Where each wheel shaft leaves the robot's hull, we need a part that keeps water and grit out and spreads the motor screws' clamping force over the wall. There are four to a robot, so 400 a year.

Take the wall's outer face as z = 0, on the shaft's axis. The wall is 2 mm thick and welded, so its holes are only roughly placed: one of 32.8 mm and four of 4.5 mm on a 40 mm circle. The gearhead lies against the inside. Its round pilot, 31.97 mm across, comes through and ends at z = 1.5. Its four M4 threads are 9 mm deep, from the wall's inner face.

The shaft is 12 mm. The seal is a standard 12 x 22 x 5 mm lip seal and has to run true to the shaft. The turning wheel hub begins at z = 9. In a jam the gearhead twists against the wall with 9 N m.

The seal must follow the shaft, and the welded wall can't guide it. The gearhead's pilot can. So the ring has a 32.05 mm bore, 1.8 mm deep, that centres on the pilot with 0.08 mm of play, and the seal's seat is turned in the same chucking.

I turn it from 6061-T6 bar, drill the four holes and anodise it. The seal is pressed in from the wall side against a 1 mm lip with a 16 mm hole for the shaft. Total height is 7.8 mm, which leaves 1.2 mm to the hub.

The flange is 49 mm across and 3 mm thick. An M4 x 12 screw passes through flange and wall and has 7 mm left for the gearhead's thread. The boss round the seal is 30 mm, so the 7.6 mm screw heads have room beside it. At 9 N m each screw position sees 9,000 / (4 x 20) = 113 N, which the clamped faces carry by friction.

The model, in FreeCAD:

```python
"""Motor ring. The face that lies on the wall is z = 0."""

import math
import FreeCAD as App
import Part
from FreeCAD import Vector

CLEAR = {2: 2.4, 2.5: 2.9, 3: 3.4, 4: 4.5, 5: 5.5}
LEAD_IN = 0.5
PILOT_D = 32
MOTOR_PCD = 40
SEAL = (12, 22, 5)
MOTOR_RING = (49, 3)
RING_BOSS_D = 30
PILOT_BORE = PILOT_D + 0.05
PILOT_DEPTH = 1.8
SEAL_DEPTH = PILOT_DEPTH + SEAL[2]
RING_H = SEAL_DEPTH + 1
SHAFT_HOLE = 16
RING_LEAD_IN = 0.3
MOTOR_HOLES = [(MOTOR_PCD / 2 * math.cos(math.radians(a)), MOTOR_PCD / 2 * math.sin(math.radians(a))) for a in (45, 135, 225, 315)]

r, t, boss, pilot, seat, hole = MOTOR_RING[0] / 2, MOTOR_RING[1], RING_BOSS_D / 2, PILOT_BORE / 2, SEAL[1] / 2, SHAFT_HOLE / 2

# the seal's seat is H8
profile = [(r, 0), (r, t - LEAD_IN), (r - LEAD_IN, t), (boss, t), (boss, RING_H - LEAD_IN), (boss - LEAD_IN, RING_H), (hole, RING_H), (hole, SEAL_DEPTH), (seat, SEAL_DEPTH),
           (seat, PILOT_DEPTH + LEAD_IN), (seat + LEAD_IN, PILOT_DEPTH), (pilot, PILOT_DEPTH), (pilot, RING_LEAD_IN), (pilot + RING_LEAD_IN, 0)]
points = [Vector(x, 0, z) for x, z in profile]
face = Part.Face(Part.makePolygon(points + points[:1]))
ring = face.revolve(Vector(0, 0, 0), Vector(0, 0, 1), 360)

for x, y in MOTOR_HOLES:
    ring = ring.cut(Part.makeCylinder(CLEAR[4] / 2, t + 2, Vector(x, y, -1)))

result = ring
Part.show(result)
```
